- Front or rear wall of a grit hopper under a blast cabinet; two per cabinet, 4,000 a year.
- Datum: centre of the hopper mouth, level with the top of the cabinet's sill.
- The wall's plane runs from 278 mm off centre at the top to 38 mm off centre, 520 mm lower.
- Left and right it meets sloping 1.2 mm walls. Their outer faces run from 430 mm off centre at the top to 38 mm at the bottom. Five 4.8 mm tapping screws come through each from outside, 13 mm from the corner line, the first 60 mm from its lower end, then every 144 mm.
- The sill is a level ledge, 280 to 305 mm from centre. Screws rise through it 292 mm from centre, at 0, ±190 and ±380 mm.
- A drain cap takes one central screw, 12 mm up the slope from the lower edge.
- A work grate stands on the top edge: up to 450 N.
- Dry abrasive slides over the inside. Studs will be welded on after folding, before the wall is coated.

The wall is a trapezium of 1.2 mm DC01, laser-cut, folded and powder-coated; this gauge takes weld studs and tapping screws. It fits between the two side walls, so it is 1.5 mm narrower on each edge than their outer faces: 857 mm at the top, 73 mm at the bottom, 573 mm down the slope.

The slanted edges carry 25 mm flanges folded inward by 75.4°, since the two slopes meet at 104.6°. They lie flat on the side walls' inner faces, so the screws can be driven from outside. Each flange stops 12 mm short at both ends, which keeps the corners open for folding; caulk closes them.

The top edge folds outward by 65° into a level 24 mm flange. It lies on the sill, so the grate's 450 N goes straight down into the ledge instead of bending the slope. All screw holes here are 3.7 mm pilots.

CAD program (CadQuery, mm):

```python
"""Hopper end, lying flat on its outer face. The origin is the middle of the top bend's mould line; y runs up the slope
and z into the hopper. HOPPER_END sets it in the cabinet as the front wall; the cabinet's own origin is on the floor,
901.2 mm below the centre of the hopper mouth."""

from math import acos, atan2, cos, degrees, radians, sin, tan
import cadquery as cq

T = 1.2
FLANGE = 25
SCREW_PILOT = 3.7
WIDTH = 914
DEPTH = 610
BASE = 900
SEAM = 13  # seam fasteners from the edge
MOUTH_X, MOUTH_Y, MOUTH_Z = WIDTH / 2 - FLANGE - 2, DEPTH / 2 - FLANGE - 2, BASE + T
OUTLET, HOPPER_H = 76, 520  # a bucket fits under the outlet
SIDE_SLOPE, END_SLOPE = (atan2(HOPPER_H, half - OUTLET / 2) for half in (MOUTH_X, MOUTH_Y))
SIDE_SLANT, END_SLANT = HOPPER_H / sin(SIDE_SLOPE), HOPPER_H / sin(END_SLOPE)
CAP_H = 24
HALF_TURN = cq.Location((0, 0, 0), (0, 0, 1), 180)


def pos(x, y, z=0):
    return cq.Location((x, y, z))


def tilt(angle):
    return cq.Location((0, 0, 0), (1, 0, 0), degrees(angle))


def opposite(spots):
    return spots + [HALF_TURN * spot for spot in spots]


HOPPER_SIDE = cq.Location((MOUTH_X, 0, MOUTH_Z), (0, 0, 1), -90) * tilt(SIDE_SLOPE)
HOPPER_END = HALF_TURN * pos(0, MOUTH_Y, MOUTH_Z) * tilt(END_SLOPE)
EDGE = cq.Location((OUTLET / 2, -SIDE_SLANT, 0), (0, 0, 1), -degrees(atan2(MOUTH_Y - OUTLET / 2, SIDE_SLANT)))
HOPPER_SCREWS = opposite([HOPPER_SIDE * pos(side * x, y) for side in (-1, 1) for k in range(5)
                          for x, y, _ in [(EDGE * pos(-SEAM, 60 + 144 * k)).toTuple()[0]]])
CAP_SCREWS = opposite([panel * pos(0, CAP_H / 2 - slant, -T)
                       for panel, slant in ((HOPPER_SIDE, SIDE_SLANT), (HOPPER_END, END_SLANT))])
SILL_SCREWS = opposite([pos(190 * k, DEPTH / 2 - SEAM, BASE) for k in range(-2, 3)])


def flange_profile(plane, angle, leg, t):
    """Section of a bend and the leg beyond it, with the sheet's edge on the plane's y axis."""
    a = radians(angle)
    centre = 2 * t if angle > 0 else -t

    def bent(z, turn, run=0):
        r = z - centre
        return r * sin(turn) - run * cos(turn), centre + r * cos(turn) + run * sin(turn)

    return (
        cq.Workplane(plane)
        .moveTo(0, 0)
        .threePointArc(bent(0, a / 2), bent(0, a))
        .lineTo(*bent(0, a, leg))
        .lineTo(*bent(t, a, leg))
        .lineTo(*bent(t, a))
        .threePointArc(bent(t, a / 2), (0, t))
        .close()
    )


def tray(corners, flanges, t=T):
    """Bent sheet lying on z = 0, with its mould-line corners anticlockwise. flanges gives, for the edge that starts at
    corner k, (bend angle, height, set-back of both ends)."""
    bend_lines, setbacks = [], []
    for k, corner in enumerate(corners):
        angle = flanges.get(k, [0])[0]
        setbacks.append((2 * t if angle > 0 else t) * tan(radians(abs(angle)) / 2))
        start = cq.Vector(*corner)
        way = (cq.Vector(*corners[(k + 1) % len(corners)]) - start).normalized()
        bend_lines.append((start + cq.Vector(-way.y, way.x) * setbacks[k], way))

    flat = []
    for k, (start, way) in enumerate(bend_lines):
        before, way_before = bend_lines[k - 1]
        along = (start - before).cross(way).z / way_before.cross(way).z
        flat.append(before + way_before * along)

    sheet = cq.Workplane("XY").polyline([(p.x, p.y) for p in flat]).close().extrude(t)
    for k, (angle, height, trim) in flanges.items():
        way = bend_lines[k][1]
        span, leg = (flat[(k + 1) % len(flat)] - flat[k]).Length - 2 * trim, height - setbacks[k]
        plane = cq.Plane(origin=flat[k] + way * trim, xDir=cq.Vector(-way.y, way.x), normal=way)
        sheet = sheet.union(flange_profile(plane, angle, leg, t).extrude(span))
    return sheet


def pierce(body, place, spots, diameter, reach=6):
    """Cuts a hole at each spot in the body, which lies at place."""
    drill = cq.Workplane("XY").cylinder(2 * reach, diameter / 2).val()
    for spot in spots:
        body = body.cut(cq.Workplane(obj=drill.moved(place.inverse * spot)))
    return body


def trapezium(mouth, outlet, slant):
    return [(-outlet, -slant), (outlet, -slant), (mouth, 0), (-mouth, 0)]


def make_hopper_end():
    inset, valley = T / sin(SIDE_SLOPE), degrees(acos(cos(SIDE_SLOPE) * cos(END_SLOPE)))
    panel = tray(trapezium(MOUTH_X - inset, OUTLET / 2 - inset, END_SLANT),
                 {1: (valley, FLANGE, 12), 2: (-degrees(END_SLOPE), FLANGE - 1, 0), 3: (valley, FLANGE, 12)})
    return pierce(panel, HOPPER_END, HOPPER_SCREWS + SILL_SCREWS + CAP_SCREWS, SCREW_PILOT)


result = make_hopper_end()
```
